The wall of a hand-cranked wool carder, 400 a year, holds two drum shafts at y 101 and 287, z 153 from its lower front corner, each in two flanged 14 mm bushes with 8 mm barrels, one pressed into each face. Inside, M6 screws draw in two gear studs, shank 12 x 9.5, at y 186 and 244, z 153, loaded with 470 N each; 3.5 mm screws hold a gear case inside at (56, 80), (120, 80), (215, 127) and (280, 129), and a tool rack outside at (181, 167) and (265, 167). A tray centred at z 54.5 and an upright rail centred at y 460 butt on the inside, with 4 mm screws at 20, 58.5 and 97 and 6 mm dowels, 10 proud, at 39 and 78 from y 0 or z 33; the wall must come off and return in line, and wool mustn't snag.

The shaft spacing has to survive dry and damp air, so the wall is plywood, which hardly moves in its plane. Laminate-faced birch board gives wool nothing to catch on. Two 8 mm barrels need 16 mm of depth, and a 17 mm board leaves 1 mm between them.

A router cuts both bush seats through in one set-up, which fixes their 186 mm spacing. They are 13.9 wide, a 0.1 mm press for the bushes. The stud seats are 10 deep for a 9.5 shank, so the stud's flange pulls up against the face. The 7 mm left behind them takes the M6 countersink.

The six frame screws are countersunk from outside. The dowel holes are 11 deep, 1 more than the dowels, so the boards close up. The dowels are glued into the tray and rail only and sit dry in the wall, so it lifts off again. The outline is 482 long and 184 high, falling to 158 at the rear, with corners rounded to 12 and feet to 4.

The part in FreeCAD (millimetres):

```python
"""Left side, lying on its outer face: X is the brief's y, Y is its z, and Z runs from the outer face to the inner."""

import FreeCAD as App
import Part
from FreeCAD import Vector

BOARD = 17
SIDE_H, TOP_L = 184, 378
SIDE_L, HEEL_H = 482, 158  # the rear of the sides
FOOT_R, CORNER_R = 4, 12
TRAY_Z = 54.5
RAIL_Y, RAIL_Z = 460, 33  # the upright rail that ties the sides: the middle of its thickness, and its lower end
EDGE_SCREWS, EDGE_DOWELS = (20, 58.5, 97), (39, 78)  # along the edge of either board
DOWEL_D = 6
DOWEL_IN = 10
DOWEL_ROOM = 1
FRAME_SCREW, CASE_SCREW, HOLDER_SCREW = (4, 40), (3.5, 25), (3.5, 25)
PILOT = {2.5: 1.8, 3: 2.1, 3.5: 2.5, 4: 2.8}
CLEAR = {2.5: 3, 3: 3.4, 3.5: 4, 4: 4.5}
M6_CLEAR = 6.6
M6_SINK_D = 13.5
BUSH_SEAT = 13.9
MODULE = 2
PINION_TEETH, IDLER_TEETH, WHEEL_TEETH = 14, 29, 56
STUD_SHANK_D = 12
STUD_SEAT_L = 10
AXIS_Z, LICKER_Y = 153, 101
IDLER_Y = [LICKER_Y + MODULE * (WHEEL_TEETH + k * IDLER_TEETH) / 2 for k in (1, 3)]
SWIFT_Y = IDLER_Y[1] + MODULE * (IDLER_TEETH + PINION_TEETH) / 2
AXES = [(LICKER_Y, AXIS_Z), (SWIFT_Y, AXIS_Z)]
STUDS = [(y, AXIS_Z) for y in IDLER_Y]
CASE_SCREW_SUNK = 1.5
CASE_SCREWS = [(56, 80), (120, 80), (215, 127), (280, 129)]
HOLDER_TOP = 175
HOLDER_H = 16
HOLDER_SCREWS = [(y, HOLDER_TOP - HOLDER_H / 2) for y in (181, 265)]


def on_both_boards(places):
    return [(s, TRAY_Z) for s in places] + [(RAIL_Y, RAIL_Z + s) for s in places]


FRAME_SCREWS, DOWELS = on_both_boards(EDGE_SCREWS), on_both_boards(EDGE_DOWELS)


def holes(places, d, depth=BOARD):
    """Holes down from the inner face."""
    return [Part.makeCylinder(d / 2, depth, Vector(y, z, BOARD - depth)) for y, z in places]


def countersinks(places, d, sink_d):
    """Through holes with 90 degree countersinks in the outer face."""
    sinks = [Part.makeCone(sink_d / 2, 0, sink_d / 2, Vector(y, z, 0)) for y, z in places]
    return holes(places, d) + sinks


def upright_edges(shape):
    edges = []
    for edge in shape.Edges:
        box = edge.BoundBox
        if box.ZLength > BOARD / 2 and box.XLength < 0.01 and box.YLength < 0.01:
            edges.append(edge)
    return edges


corners = [(0, 0), (SIDE_L, 0), (SIDE_L, HEEL_H), (TOP_L, SIDE_H), (0, SIDE_H)]
outline = Part.makePolygon([Vector(x, y, 0) for x, y in corners + corners[:1]])

side = Part.Face(outline).extrude(Vector(0, 0, BOARD))
side = side.makeFillet(CORNER_R, [e for e in upright_edges(side) if e.CenterOfMass.y > 1])
side = side.makeFillet(FOOT_R, [e for e in upright_edges(side) if e.CenterOfMass.y < 1])

side = side.cut(
    holes(AXES, BUSH_SEAT)
    + holes(DOWELS, DOWEL_D, DOWEL_IN + DOWEL_ROOM)
    + holes(STUDS, STUD_SHANK_D, STUD_SEAT_L)
    + holes(HOLDER_SCREWS, PILOT[HOLDER_SCREW[0]])
)

side = side.cut(
    countersinks(FRAME_SCREWS, CLEAR[FRAME_SCREW[0]], 2 * FRAME_SCREW[0])
    + countersinks(STUDS, M6_CLEAR, M6_SINK_D)
    + countersinks(CASE_SCREWS, CLEAR[CASE_SCREW[0]], 2 * (CASE_SCREW[0] + CASE_SCREW_SUNK))
)

result = side.removeSplitter()
Part.show(result)
```
